The user's palm rests on this top shell of a potato-shaped desk vacuum and pushes the machine along. Datum: its lower seam, z = 0, on the vertical axis.

- Band below, cemented for good: outer radius 39.2 at the seam; inside it a rebate of radius 38.25 goes 2.35 mm down.
- Two arms sit on the seam, 31° to either side of the face. Their pegs, 4 mm wide and 1.4 mm high, pass inward just under the seam to radius 36.2.
- Motor tags and leads reach z = 6 near the axis and must stay clear.
- Height above the seam: at most 50 mm.
- Palm load: 10 N, anywhere on top, without a noticeable dent.
- The surface is smooth, rounded and free of visible joints; the face is printed on it.
- Dry indoor use; 30,000 a year.

The palm wants a smooth round top, and a hemisphere of 39.2 mm radius continues the band's edge without a step. It is also stiff: at 1.6 mm thick, a 10 N point load dents it by about 0.4PR/(Et²) = 0.4 × 10 × 38.4 / (2,300 × 1.6²) = 0.03 mm.

ABS takes print and solvent cement well, and injection moulding gives the finished surface. The shell parts at its seam, where the outline is widest, so no line crosses the visible face.

A lip 1 mm thick and 2.2 mm long drops into the band's rebate with 0.05 mm a side for cement. Inside, the wall thickens gradually down toward the lip instead of stepping. Two notches in the lip, 4.1 mm wide, let the arms' pegs pass. A 0.1 mm edge break makes the seam an even line.

The part in FreeCAD (millimetres):

```python
"""Dome."""

from math import radians, sqrt, tan
import FreeCAD as App
import Part
from FreeCAD import Vector

SEAM = 0.1  # edge break at each seam
WALL = 1.6
LEAD_IN = 0.3
DOME_R = 39.2
LAP_R, LAP_T, LAP_H = 38.2, 1, 2.2  # the dome's lip in the band
CEMENT = 0.05
ARM_SPREAD = 31
PEG_W = 4
PEG_L = 3
Z = Vector(0, 0, 1)


def arc(radius, start, end):
    middle = Vector(radius * sqrt(0.5), 0, radius * sqrt(0.5))
    return Part.Arc(start, middle, end).toShape()


lip = LAP_R - LAP_T
inner_r = DOME_R - WALL

# the lip's inner face leans in by 1 degree until it meets the inner sphere
slope = tan(radians(1))
foot = lip - LAP_H * slope  # its radius at z = 0
meet_z = (foot * slope + sqrt(inner_r**2 * (1 + slope**2) - foot**2)) / (1 + slope**2)
meet = Vector(foot - meet_z * slope, 0, meet_z)

rim = Vector(DOME_R, 0, 0)
top = Vector(0, 0, DOME_R)
inner_top = Vector(0, 0, inner_r)
lap = Part.makePolygon([
    meet,
    Vector(lip, 0, -LAP_H),
    Vector(LAP_R - LEAD_IN, 0, -LAP_H),
    Vector(LAP_R, 0, LEAD_IN - LAP_H),
    Vector(LAP_R, 0, 0),
    rim,
])
profile = Part.Wire(lap.Edges + [
    arc(DOME_R, rim, top),
    Part.LineSegment(top, inner_top).toShape(),
    arc(inner_r, inner_top, meet),
])
dome = Part.Face(profile).revolve(Vector(0, 0, 0), Z, 360)

seam_edges = [e for e in dome.Edges if abs(e.CenterOfMass.z) < 0.01]
dome = dome.makeChamfer(SEAM, [max(seam_edges, key=lambda e: e.Length)])

# notches for the arms' pegs
notch_w = PEG_W + 2 * CEMENT
notch = Part.makeBox(2 * PEG_L, notch_w, LAP_H, Vector(LAP_R - PEG_L, -notch_w / 2, -LAP_H))
for angle in (-90 - ARM_SPREAD, -90 + ARM_SPREAD):
    dome = dome.cut(notch.rotated(Vector(0, 0, 0), Z, angle))

result = dome.removeSplitter()
Part.show(result)
```
